Rain running over a robot's flat deck must not reach the screw holes beneath an instrument cover. The cover ends in an eight-sided edge of 2 mm sheet, 610 mm across its outer flats, which its brackets hold 2 mm above the deck. This part closes that gap all round, stays put when the cover is lifted off, and has to allow for the cover standing 2 mm off centre; two are needed a year.

The gap is 2 mm, so foam 3 mm thick lets the sheet's edge sink in by 1 mm. A thin edge seals well this way, because it presses on a narrow line and needs little force.

The ring is eight-sided like the cover, 600 mm across its inner flats and 622 mm across the outer ones. The strip is 11 mm wide. It reaches about 3 mm inside the edge and 6 mm outside it, so a cover 2 mm off centre still lands on foam. Closed-cell EPDM doesn't soak up water. The ring is laser-cut in one piece, with no joints, and glued to the deck so that it stays there when the cover comes off.

The part in build123d (millimetres):

```python
"""Turret gasket."""

import math
from functools import cache
from build123d import *

FOAM = 3
TURRET_GASKET = (300, 311)  # from the middle to its inner and outer edge


def octagon(half, diagonal):
    side = diagonal * math.sqrt(2) - half
    return [(half, -side), (half, side), (side, half), (-side, half), (-half, side), (-half, -side), (-side, -half), (side, -half)]


@cache
def make_turret_gasket():
    """The cover's edge sinks into it, and keeps rain from the screws that pierce the deck inside."""
    inner, outer = TURRET_GASKET
    with BuildPart() as gasket:
        with BuildSketch():
            Polygon(*octagon(outer, outer), align=None)
            Polygon(*octagon(inner, inner), align=None, mode=Mode.SUBTRACT)
        extrude(amount=FOAM)
    return gasket.part


result = make_turret_gasket()
```
